- Anchor for the threaded rod that tightens a robot's rubber track.
- It mounts on the flat side of a frame plate 10 mm thick and 36 mm high, right at the plate's front end. Two M5 threads there are 23 mm apart, one above the other, 8 mm behind the end.
- The M6 rod runs lengthwise, midway between those threads, with its axis 6 mm off the plate's face. It slides through, and a nut on each side of the anchor sets and locks it.
- Pull: with the robot reversing at full force, both runs round the idler carry 1,350 N. The two rods share this, so 1,350 N each, toward the rear.
- Mud and stones; adjusted with spanners.
- 120 a year.

The anchor is a small block milled from 6061-T6, tumbled and anodised: 16 mm along the rod, 36 mm high like the plate, and 14 mm thick.

The rod passes through a 6.6 mm hole, 6 mm above the mounting face. Both end faces are flat and square to it, as seats for the two nuts. With the block's front face flush with the plate's end, the adjusting nut stands free in front, where a spanner reaches it.

Two 5.5 mm holes cross above and below the rod, 11.5 mm from it. That leaves 5.4 mm of metal between each of them and the rod's hole.

The pull acts 6 mm off the plate and tips the block with 8.1 Nm. Its 16 mm length gives the screws a lever of 8 mm, so each holds about 510 N, little for an M5.

The part in FreeCAD (millimetres):

```python
"""Tension lug. z = 0 is the face on the frame plate, x runs along the rod and y up the plate.

The origin lies midway between the two screws, 8 mm behind the plate's front end.
"""

import FreeCAD as App
import Part
from FreeCAD import Vector

CLEAR = {3: 3.4, 4: 4.5, 5: 5.5, 6: 6.6, 8: 9, 10: 11}  # clearance holes by thread
RAIL_H = 36
ROD_LIFT = 6
LUG_L = 16
LUG_T = 14
LUG_SCREW = 11.5

lug = Part.makeBox(LUG_L, RAIL_H, LUG_T, Vector(-LUG_L / 2, -RAIL_H / 2, 0))
lug = lug.makeFillet(2, [e for e in lug.Edges if e.BoundBox.ZLength > LUG_T / 2])

holes = [
    Part.makeCylinder(CLEAR[5] / 2, LUG_T + 2, Vector(0, y, -1))
    for y in (LUG_SCREW, -LUG_SCREW)
]
holes.append(
    Part.makeCylinder(CLEAR[6] / 2, LUG_L + 2, Vector(-LUG_L / 2 - 1, 0, ROD_LIFT), Vector(1, 0, 0))
)
lug = lug.cut(holes)

result = lug
Part.show(result)
```
